A depth gauge for blast-cleaned steel stands on a flat foot while a sprung point drops through it into the valleys. Design the foot. Positions are along its axis, inward from the working face.

- The face rests on the peaks. Its flatness enters a 5 micron error allowance, and it is set down about ten times at each spot.
- A fixed stem, 12 mm across, ends at 15 mm. The foot seats on that end and must return to the same place each time it is refitted.
- A ring carries the foot: its bush is 14.45 mm across from 18 to 30 mm, and its 17 mm head begins at 30 mm. The two are never taken apart.
- The point's holder is 2.5 mm across from 1 to 3.5 mm, then 5 mm across to 8 mm, with a 4 mm rod behind. All of it slides 1.3 mm inward.
- Loads at the face: 50 N axially, 100 N sideways.
- Grit and steel dust.
- 3,000 a year.

Two faces matter most: the one on the work and the one on the stem. Both belong to this piece, so the distance between them doesn't depend on the bonded joint or the ring.

The sleeve is turned from 420 stainless, which resists rust and can be hardened against grit. The working face is lapped after hardening, because heat treatment can distort it.

Outside it is 17 mm, level with the ring's head. A 14.5 mm bore takes the bush with 0.025 mm a side for adhesive and ends in a step at 15 mm, which seats on the stem. The wall is 1.25 mm. Where the bush begins, a sideways knock gives 100 × 18 / 227 mm³ = 8 MPa.

The foot's floor is 2.5 mm thick, leaving 1 mm to the holder's grip. Its 3 mm hole clears the nose by 0.25 mm a side and leaves most of the face to stand on the peaks. Behind it, a 6 mm bore clears the grip by 0.5 mm.

The model, in build123d:

```python
"""Foot sleeve. The step in its bore seats on the stem's end, which gives the point's projection."""

from build123d import *

EDGE = 0.3
FOOT_D = 17
FOOT_HOLE = 3
SLEEVE_L = 30
FOOT_WALL = 2.5
FOOT_ROOM = 6
SLEEVE_BORE = 14.5
STEM_Y = 15


def disc(d, z0, z1, mode=Mode.ADD):
    """A round length on the axis of the piece that is being built."""
    with Locations((0, 0, (z0 + z1) / 2)):
        Cylinder(d / 2, z1 - z0, mode=mode)


def bore(d, z0, z1):
    disc(d, z0, z1, Mode.SUBTRACT)


def rims(part, d, *heights):
    """The round edges of diameter d at these heights."""
    return [e for e in part.edges().filter_by(GeomType.CIRCLE)
            if abs(e.radius - d / 2) < 1e-3 and any(abs(e.arc_center.Z - z) < 1e-3 for z in heights)]


with BuildPart() as sleeve:
    disc(FOOT_D, 0, SLEEVE_L)
    bore(SLEEVE_BORE, STEM_Y, SLEEVE_L)
    bore(FOOT_ROOM, FOOT_WALL, STEM_Y)
    bore(FOOT_HOLE, 0, FOOT_WALL)
    chamfer(rims(sleeve, FOOT_D, 0) + rims(sleeve, SLEEVE_BORE, SLEEVE_L), EDGE)
    chamfer(rims(sleeve, FOOT_D, SLEEVE_L), EDGE / 2)

result = sleeve.part
```
